The case protects a 100 mm dial gauge but carries none of its works. Depths are from the stem's axis, angles anticlockwise from three o'clock.

- Seat: a flat brass tongue 14 mm wide, 7.5 mm behind, with M4 threads at the dial's centre and 20 mm below.
- Stem: 21 mm round, leaving at the bottom; it goes in tilted, works and all. No 1 mm probe may pass beside it.
- Bezel: 99 mm inside. ST2.2 screws at 90 and -30 degrees, 12.5 mm in front; at 180 degrees a hook 2.5 mm wide, same depth, reaching in to 48.3 mm radius.
- Front ring: stands on the rim, 16 mm in front, 96.4 to 98.6 mm across.
- Seal lug: 2 × 0.8 mm tenon at -42 degrees, 4.4 mm in front.

The works fill a 47 mm radius and reach back to the seat's plane. Nothing may stand more than 20 mm behind the axis. A hand pushes the top edge back with 100 N. Dry rooms, 200,000 a year.

A shallow round cup in these numbers is deep-drawn. I use 0.8 mm mild steel, painted, which is enough for dry rooms. At 98.5 mm across it leaves 0.25 mm a side inside the bezel.

The back cannot be flat at the seat, because the works reach as far back as that. It lies 15.5 mm behind the axis, and a cone 70 mm wide at its foot comes forward to a 34 mm pad on the tongue. The cone stiffens the sheet, and its hollow hides the screw heads. Under the hand's push the pad tips on its lower edge, and the upper screw holds about 100 × 76.5 / 26.5 = 290 N.

The stem's opening is 22.4 mm front to back, room to tilt, and 21.6 across, so gaps stay at 0.7 mm or less. All holes are pierced after drawing: 1.7 mm pilots for the screws, an 8 × 3 mm slot for the hook and 2.3 mm for the lug.

The model, in CadQuery:

```python
"""Case. Z runs forward from the back's outer face, so the stem's axis lies at z = STEM_W; the dial's centre is on the Z axis."""

import cadquery as cq

STEM_W = 15.5
END_PLAY = 0.1
CASE_D, CASE_T, CASE_R, RIM_W = 98.5, 0.8, 3, 31.5
PAD_D, PAD_FOOT_D, PAD_W, PAD_R = 34, 70, 8, 2.5  # a cone stiffens the back round its seat on the tongue
STEM_ANGLE = -90
STEM_SLOT = (22.4, 21.6)  # long enough to tilt the stem through, too narrow for a 1 mm probe beside it (IP40)
BEZEL_D = 100
SCREW_W = 28
SCREW_ANGLES = (90, -30)
SCREW_PILOT = 1.7
HOOK_ANGLE = 180
HOOK_WIDTH = 2.5
HOOK_SLOT = (8, 3)
SEAL_ANGLE = -42
SEAL_W = 19.5
SEAL_T = 0.8
SEAL_HOLE = 2.3
SLOT_W = SCREW_W + END_PLAY + (HOOK_WIDTH - HOOK_SLOT[1]) / 2
CASE_HOLES = [(SEAL_HOLE, SEAL_ANGLE, SEAL_W + SEAL_T / 2), *((SCREW_PILOT, angle, SCREW_W) for angle in SCREW_ANGLES)]
DIAL_D = 93
FIX_HOLE = 4.3
FIX_PITCH = 20
FIXINGS = [(0, -FIX_PITCH), (0, 0)]


def pierce_wall(body, holes):
    """Radial holes through the case's wall."""
    for diameter, angle, depth in holes:
        drill = (
            cq.Workplane("YZ", origin=(DIAL_D / 2, 0, depth))
            .circle(diameter / 2)
            .extrude(BEZEL_D - DIAL_D)
            .rotate((0, 0, 0), (0, 0, 1), angle)
        )
        body = body.cut(drill)
    return body


def case_form(height):
    """The case's outside."""
    pad = cq.Solid.makeCone(PAD_FOOT_D / 2, PAD_D / 2, PAD_W - CASE_T, pnt=cq.Vector(0, -FIX_PITCH / 2, 0))
    return (
        cq.Workplane("XY")
        .circle(CASE_D / 2)
        .extrude(height)
        .faces("<Z")
        .edges()
        .fillet(CASE_R)
        .cut(cq.Workplane(obj=pad))
        .faces("%CONE")
        .edges("%CIRCLE")
        .fillet(PAD_R)
    )


case = case_form(RIM_W).faces(">Z").shell(-CASE_T)
case = case.cut(cq.Workplane("XY").pushPoints(FIXINGS).circle(FIX_HOLE / 2).extrude(RIM_W))
case = pierce_wall(case, CASE_HOLES)

stem_slot = (
    cq.Workplane("YZ", origin=(DIAL_D / 2, 0, STEM_W))
    .slot2D(*STEM_SLOT, angle=90)
    .extrude(CASE_D)
    .rotate((0, 0, 0), (0, 0, 1), STEM_ANGLE)
)
hook_slot = (
    cq.Workplane("YZ", origin=(0, 0, SLOT_W))
    .rect(*HOOK_SLOT)
    .extrude(CASE_D)
    .edges("|X")
    .fillet(CASE_T / 2)
    .rotate((0, 0, 0), (0, 0, 1), HOOK_ANGLE)
)

result = case.cut(stem_slot).cut(hook_slot)
```
